Five insulated power packages in a mains supply lose 19 W together and need cooling by about 3 l/s of air that flows along y. They stand in a row with their backs on one flat face. Take that face as x = 0, with the packages on the plus side, the board's top as z = 0 and a line 9 mm in front of the first package as y = 0. Their M3 screws are at z 17.4 and y 20, 41, 56, 73 and 87; the packages reach up to z 22.5. Live leads enter the board from x 1.9 onwards, and metal standing on the board must stay 2.5 mm from them. Neighbouring parts leave x from -16.5 to 7.5, y from -3.5 to 96 and z up to 32. It must be held by the board through soldered pins. 20,000 are needed a year.

The air runs along the row, so one constant section with lengthwise fins does it: extruded 6063-T6, sawn to 94 mm.

A spine 5 mm thick carries the packages. Six fins, 10 long and 1.2 thick at a pitch of 4.8, stand behind it, and two of 7 mm reach over the packages. The outline is about 210 mm, so the surface is 0.02 m². At an assumed 30 W/m²K, 19 W warms it by about 32 K.

The screw holes are tapped M3 through the spine. At z 17.4 they come out midway between two fins.

If the spine itself stood on the board, it would be 1.9 mm from the live leads. It therefore ends at z 6, on a foot 4 mm wide that is set back to x -1.5. That gives 3.4 mm across the board. Four 2 mm holes, 7 deep from the foot's underside, take the solder pins.

The part in CadQuery (millimetres):

```python
"""PFC heat sink. Carries the half bridge too: 19 W in all."""

import cadquery as cq

M3 = 3
SINK_H = 30
SPINE = 5
FIN_L = 10
FIN_T = 1.2
FIN_PITCH = 4.8
FINS = 6
WING_L, WINGS = 7, 2  # fins over the devices
FOOT_X, FOOT_H = (-5.5, -1.5), 6  # the foot stands back from the devices' leads and pads, for creepage
SINK_PIN, SINK_PIN_IN, SINK_PIN_END, SINK_PINS = 2, 6, 7, 4
DEVICE_Z = 17.4
SINK_Y, SINK_L = 68, 94
DEVICES_Y = 88, 109, 124, 141, 155
SINK_LEADS = [(sum(FOOT_X) / 2, SINK_PIN_END + k * (SINK_L - 2 * SINK_PIN_END) / (SINK_PINS - 1)) for k in range(SINK_PINS)]


def span(x0, x1, z0, z1):
    return cq.Workplane("XY").box(x1 - x0, SINK_L, z1 - z0, centered=False).translate((x0, 0, z0))


sink = span(*FOOT_X, 0, FOOT_H).union(span(-SPINE, 0, FOOT_H, SINK_H))
for k in range(FINS):
    top = SINK_H - k * FIN_PITCH
    sink = sink.union(span(-SPINE - FIN_L, WING_L if k < WINGS else -SPINE, top - FIN_T, top))
sink = sink.edges("|Y").fillet(0.5)

device_holes = (
    cq.Workplane("YZ")
    .pushPoints([(y - SINK_Y, DEVICE_Z) for y in DEVICES_Y])
    .circle(M3 / 2)  # tapped M3
    .extrude(-(SPINE + 1))
)
pin_holes = cq.Workplane("XY").pushPoints(SINK_LEADS).circle(SINK_PIN / 2).extrude(SINK_PIN_IN + 1)

result = sink.cut(device_holes).cut(pin_holes)
```
